On each axle of a pool robot two brush rollers turn independently, sometimes in opposite directions. Something must keep their inner ends apart.

- The standing axle is 8 mm across.
- The rollers' acetal bushes end in flanges 15 mm across, 4.0 mm apart when both rollers are centred.
- Rollers turn at up to 56 rpm and must never bind endwise.
- It runs in pool water with fine grit, without grease.
- 8,000 a year.

A plain ring does it. At 3.6 mm wide it leaves 0.4 mm of end play between the rollers, and at 18 mm across it supports the whole of each 15 mm flange. The bore is 8.25 mm, so the ring is free to turn on the axle when the rollers run against each other.

Acetal runs wet without grease and hardly swells, which keeps that play. It does rub on flanges of the same material, which isn't the best pairing for wear, but speed and thrust are low. The ring is moulded, parted at its wider face, with 0.6° of draft outside.

The part in CadQuery (millimetres):

```python
"""Centre spacer."""

import cadquery as cq

DRAFT = 0.6  # degrees, on the ring's outside
AXLE_BORE = 8.25  # turns freely on the 8 mm axle
SPACER_D, SPACER_W = 18, 3.6


result = (
    cq.Workplane("XY", origin=(0, 0, -SPACER_W / 2))
    .circle(SPACER_D / 2)
    .extrude(SPACER_W, taper=DRAFT)
    .faces(">Z")
    .workplane()
    .hole(AXLE_BORE)
)
```
